Beside a micro servo's motor, one small idler takes the motor's speed down and passes it to a large wheel. It turns at up to about 17,000 rpm on a fixed Ø0.8 mm steel pin, with grease.

Datum: the pad on which it rests, z up.

- Motor pinion: brass, 9 teeth, module 0.2, pressure angle 20°, shift +0.4; centres 3.0 mm; z 0.94 to 1.84 mm.
- Driven wheel: 42 teeth, module 0.2, pressure angle 20°, shift −0.45; centres 5.1 mm; z 0.04 to 0.64 mm.
- A retaining rib lies at z 1.92 mm.
- Stall torque on this gear: about 9 mN m.
- Overlapping wheels need 0.3 mm between their faces as drawn, before either floats.
- Quantity: 100,000 a year, fitted by hand.

Tooth counts follow from the centres: 2 × 3 / 0.2 − 9 = 21 for the wheel, and 2 × 5.1 / 0.2 − 42 = 9 for the pinion. The pinion sits at the bottom and the wheel above it, matching the two neighbours.

The pinion step is 0.9 mm tall although its mate is only 0.6 mm thick. The extra 0.3 mm holds this gear's wheel clear of the large one. Total height is 1.8 mm, leaving 0.12 mm of float under the rib.

At stall the pinion's teeth carry 9 mN m / 0.9 mm = 10 N. The limit is metal round the bore: 0.34 mm remains under the tooth roots. Stainless steel 420, hardened to 50 HRC, suits that thin section. Both steps are metal injection moulded together, then the bore is reamed to 0.82 mm, with a lead-in at each end for easy fitting.

The part in build123d (millimetres):

```python
"""First gear."""

from math import atan, cos, degrees, hypot, pi, radians, sin, sqrt, tan
from build123d import *

GEAR_SEAT = 14.5
MESHES = [(0.2, 9, 21, 20, 0.4), (0.2, 9, 42, 20, 0.45), (0.2, 14, 46, 20, 0.4), (0.25, 13, 35, 25, 0.35), (0.3, 10, 30, 25, 0.25)]
PINION_ADDENDUM, WHEEL_ADDENDUM, ROOT_CLEARANCE = 0.9, 1, 0.2  # in modules
BACKLASH, BORE_PLAY, BORE_LEAD_IN = 0.03, 0.02, 0.1
FLOAT, FACE_GAP = 0.04, 0.3  # this gear and the large wheel each float by 0.12, which leaves at least 0.18 between their faces
FACES = [0.6, 0.9, 1.6, 3.4]  # of the wheels in the four tiers, from the deck up
TIERS = [GEAR_SEAT + FLOAT + sum(FACES[:k]) + k * FACE_GAP for k in range(4)]
SHORT_PIN_D = 0.8


def polar(radius, angle):
    return radius * cos(radians(angle)), radius * sin(radians(angle))


def level(z):
    return Plane.XY.offset(z)


def involute_teeth(module, teeth, pressure_angle, shift, addendum, dedendum):
    """A spur gear's outline, with a tooth on +x. Each gap ends in one full round from flank to flank."""
    pitch_r, pressure = module * teeth / 2, radians(pressure_angle)
    base_r, tip_r, lowest_r = pitch_r * cos(pressure), pitch_r + module * (shift + addendum), pitch_r + module * (shift - dedendum)
    thickness = module * (pi / 2 + 2 * shift * tan(pressure)) - BACKLASH / 2
    base_half = thickness / (2 * pitch_r) + tan(pressure) - pressure

    def flank(roll, at, side):
        return polar(base_r * hypot(1, roll), at + side * degrees(base_half - roll + atan(roll)))

    def root_under(roll):
        """The root's radius if its round leaves the flanks at this roll angle."""
        to_middle = pi / teeth - base_half + roll
        return base_r * (1 / cos(to_middle) - tan(to_middle) + roll)

    tip = sqrt((tip_r / base_r) ** 2 - 1)
    foot = min((tip * k / 100 for k in range(100)), key=lambda roll: abs(root_under(roll) - lowest_r))
    step = 360 / teeth
    with BuildSketch() as outline:
        with BuildLine():
            for at in (k * step for k in range(teeth)):
                for side in (-1, 1):
                    ThreePointArc(*[flank(roll, at, side) for roll in (foot, (foot + 2 * tip) / 3, tip)])
                ThreePointArc(flank(tip, at, -1), polar(tip_r, at), flank(tip, at, 1))
                ThreePointArc(flank(foot, at, 1), polar(lowest_r, at + step / 2), flank(foot, at + step, -1))
        make_face()
    return outline.sketch


def pinion_outline(stage):
    module, teeth, _, pressure_angle, shift = MESHES[stage]
    return involute_teeth(module, teeth, pressure_angle, shift, PINION_ADDENDUM, WHEEL_ADDENDUM + ROOT_CLEARANCE)


def wheel_outline(stage):
    module, _, teeth, pressure_angle, shift = MESHES[stage]
    return involute_teeth(module, teeth, pressure_angle, -shift, WHEEL_ADDENDUM, PINION_ADDENDUM + ROOT_CLEARANCE)


def gear_bore(d, height, top_lead_in=BORE_LEAD_IN):
    """What a gear's bore takes away, with a lead-in at both ends."""
    r = d / 2
    with BuildPart() as bore:
        with BuildSketch(Plane.XZ):
            Polygon((0, 0), (r + BORE_LEAD_IN, 0), (r, BORE_LEAD_IN), (r, height - top_lead_in), (r + top_lead_in, height), (0, height), align=None)
        revolve()
    return bore.part


pinion = TIERS[1] - TIERS[0]
with BuildPart() as gear:
    extrude(pinion_outline(1), amount=pinion)
    extrude(level(pinion) * wheel_outline(0), amount=FACES[1])
    add(gear_bore(SHORT_PIN_D + BORE_PLAY, pinion + FACES[1]), mode=Mode.SUBTRACT)

result = gear.part
```
